Between the motor and the tool rotation of a robot arm there are two belt stages. This upright shaft joins them.

Datum: underside of the lower bearing, heights upward.

- Two 6002 bearings (bore 15, width 9) at heights 0 to 9 and 27 to 36, with a loose tube between their inner rings.
- Upper pulley: bore 15.03, heights 36 to 55.5, key 5 × 5 × 12 with its middle at 46.5.
- Lower pinion: bore 14, heights −31.5 to −1.5, key 5 × 5 × 20 with its middle at −16.5.

Peak torque is 3.75 N m. Allow 400 N of belt pull on the pinion, pretension included. Top speed is 1,333 rpm, in both directions. A suspended load hangs on this drive, so neither wheel may work loose downward or upward. The shaft goes into its bearings from below. 200 a year.

One collar and two end screws hold everything. The collar is Ø19 and 1.5 mm thick: the lower bearing's inner ring rests on its top, the pinion on its underside.

Above it, the Ø15.01 seat runs to height 55, half a millimetre short of the pulley's top. A washer under an M6 screw therefore clamps pulley, bearings and tube down to the collar. Below, the Ø14 end is also 0.5 mm shorter than the pinion, and an M5 screw clamps that through a washer of Ø20 × 1.5, since its head alone would pass into the bore. The drive reverses, so both screws go in with medium threadlocker.

The shaft is turned from C45, with two keyways milled 3 mm deep, and blackened. It is bent most in the lower bearing, 21 mm from the middle of the pinion's belt: 400 N × 21 mm gives 25 MPa on Ø15, and the torque adds 6 MPa of shear. The lower key bears about 18 MPa. The upper one is shorter, with 7 mm of straight flank, and bears the most: 500 N on 2 × 7 mm gives 36 MPa, which is still little for an aluminium pulley that yields at 240 MPa or more. The bearing seat is held to k5.

CAD program (FreeCAD, mm):

```python
"""Countershaft, upright on the z axis. The brief's datum, the underside of the lower bearing, is at z = 290."""

import math

import FreeCAD as App
import Part
from FreeCAD import Vector

FRAME_Z = 296
BEARING_D = 15
PITCH = {3: 0.5, 4: 0.7, 5: 0.8, 6: 1, 8: 1.25}
END_SCREW = 5
END_THREAD = 10
PULLEY_RIM = 1.5
DRILL_POINT = 140


def over_rims(width):
    """The length of a belt's flanged pulley, without its hub."""
    return width + 2 + 2 * PULLEY_RIM


ROLL_BELT_WIDTH, ROLL_BELT_Z = 25, 273.5
J4_BELT_Z = 336.5
CARRIER_FLANGE = (41, 76, 6)
CARRIER_Z = FRAME_Z - CARRIER_FLANGE[2]
COUNTER_END_D, COUNTER_TOP_Z, KEY_W, KEY_DEPTH = 14, 345, 5, 3
PULLEY_END_Z = ROLL_BELT_Z - over_rims(ROLL_BELT_WIDTH) / 2
COUNTER_Z, COUNTER_SHOULDER_Z = PULLEY_END_Z + 0.5, PULLEY_END_Z + over_rims(ROLL_BELT_WIDTH)  # the end screw clamps the pinion to the shoulder
COUNTER_KEYS = [(ROLL_BELT_Z, 20), (J4_BELT_Z, 12)]  # middle, length


def turned(profile):
    """A revolve of the (radius, z) corners about the z axis."""
    points = [Vector(r, 0, z) for r, z in profile]
    face = Part.Face(Part.makePolygon(points + points[:1]))
    return face.revolve(Vector(0, 0, 0), Vector(0, 0, 1), 360)


def tap_drill(d):
    return round(d - PITCH[d] + 0.01, 1)


def tapped_hole(z, way, d, depth):
    """A blind tapped hole from height z, upward (way 1) or downward (-1); it goes on at the drill's size and ends in its point."""
    r, deep = tap_drill(d) / 2, depth + 2.5 * PITCH[d]
    tip = deep + r / math.tan(math.radians(DRILL_POINT / 2))
    profile = [(0, -0.01), (d / 2, -0.01), (d / 2, depth), (r, depth), (r, deep), (0, tip)]
    return turned([(x, z + way * t) for x, t in profile])


def keyway(x, z, length, height):
    """A round-ended slot along z, from its floor at x outward."""
    r = KEY_W / 2
    low, high = z - length / 2 + r, z + length / 2 - r
    a, b = Vector(x, r, low), Vector(x, r, high)
    c, d = Vector(x, -r, high), Vector(x, -r, low)
    wire = Part.Wire([
        Part.LineSegment(a, b).toShape(),
        Part.Arc(b, Vector(x, 0, high + r), c).toShape(),
        Part.LineSegment(c, d).toShape(),
        Part.Arc(d, Vector(x, 0, low - r), a).toShape(),
    ])
    return Part.Face(wire).extrude(Vector(height, 0, 0))


lead = 0.3
end_r, collar_r, bearing_r = COUNTER_END_D / 2, 19 / 2, (BEARING_D + 0.01) / 2  # k5
part = turned([
    (0, COUNTER_Z),
    (end_r - lead, COUNTER_Z),
    (end_r, COUNTER_Z + lead),
    (end_r, COUNTER_SHOULDER_Z),
    (collar_r - lead, COUNTER_SHOULDER_Z),
    (collar_r, COUNTER_SHOULDER_Z + lead),
    (collar_r, CARRIER_Z - lead),
    (collar_r - lead, CARRIER_Z),
    (bearing_r, CARRIER_Z),
    (bearing_r, COUNTER_TOP_Z - lead),
    (bearing_r - lead, COUNTER_TOP_Z),
    (0, COUNTER_TOP_Z),
])

# the lower cutter runs out past the shaft, the upper one stops at the nominal bearing diameter
for (z, length), d, height in zip(COUNTER_KEYS, (COUNTER_END_D, BEARING_D), (KEY_DEPTH + 1, KEY_DEPTH)):
    part = part.cut(keyway(d / 2 - KEY_DEPTH, z, length, height))

part = part.cut(tapped_hole(COUNTER_TOP_Z, -1, 6, 12))
part = part.cut(tapped_hole(COUNTER_Z, 1, END_SCREW, END_THREAD))

result = part
Part.show(result)
```
